- Silences the closing of grooming shears: one finger ring lands on it.
- Datum: the end face of a metal stud, 3.8 mm across, on the other ring.
- Opening in that face: a hexagon 2 mm across flats and 0.7 mm deep, then a round chamber 2.8 mm across and 0.7 mm long.
- The facing ring, a flat metal surface, stops 0.8 mm from the stud.
- Load: up to 30 N, pressed in line at every stroke; the blades tolerate the tip being squashed flat.
- Pushed in with the fingers; must not drop out, but can be replaced when worn.
- Wet hair, shampoo, disinfectant, a little oil.
- Quantity: 4,000 a year.

Silicone is soft enough to deaden the landing and to squeeze through a 2 mm hexagon. The tip's mould has two halves that part under its head, and the bead strips out of the tool.

The head is 0.8 mm high to fill the gap exactly, and 3.4 mm across so that it sits within the stud's face. Its top edge is rounded to 0.4 mm. The flat that remains takes 30 N at 30/5.3 = 5.7 MPa; it will flatten visibly, which the blades allow, and its wear needs a test.

The stem is 2.2 mm across, 0.1 mm a side tight on the hexagon's flats. Below it a 2.8 mm bead fills the chamber and holds the tip in. The bead tapers to 1.8 mm at its end, so it starts into the socket by hand.

CAD program (CadQuery, mm):

```python
"""Bumper tip. A push-in buffer: round head, stem, and a bead with a lead-in."""

import cadquery as cq

RING_X = 14.5
RING_D = 25.8
RING_R = RING_D / 2
RING_FLAT = 0.15  # seats the bumper on one ring and meets it on the other
STUD_L = 2.7
TIP_D = 3.4
SOCKET, SOCKET_L, CHAMBER_D, CHAMBER_L = 2, 0.7, 2.8, 0.7  # for a 2 mm hexagon key, ISO 2936; the tip's bead opens out behind it
TIP_GRIP = 0.1  # the tip's stem is so much larger than the socket, a side
TIP_L = 2 * (RING_X - RING_R + RING_FLAT) - STUD_L

stem, end = SOCKET / 2 + TIP_GRIP, -SOCKET_L - CHAMBER_L
tip = (
    cq.Workplane("XZ")
    .polyline([
        (0, end), (SOCKET / 2 - TIP_GRIP, end), (CHAMBER_D / 2, end + CHAMBER_L / 2), (CHAMBER_D / 2, -SOCKET_L),
        (stem, -SOCKET_L), (stem, 0), (TIP_D / 2, 0), (TIP_D / 2, TIP_L), (0, TIP_L),
    ])
    .close()
    .revolve(360, (0, 0, 0), (0, 1, 0))
    .faces(">Z").edges().fillet(TIP_L / 2)
)

result = tip
```
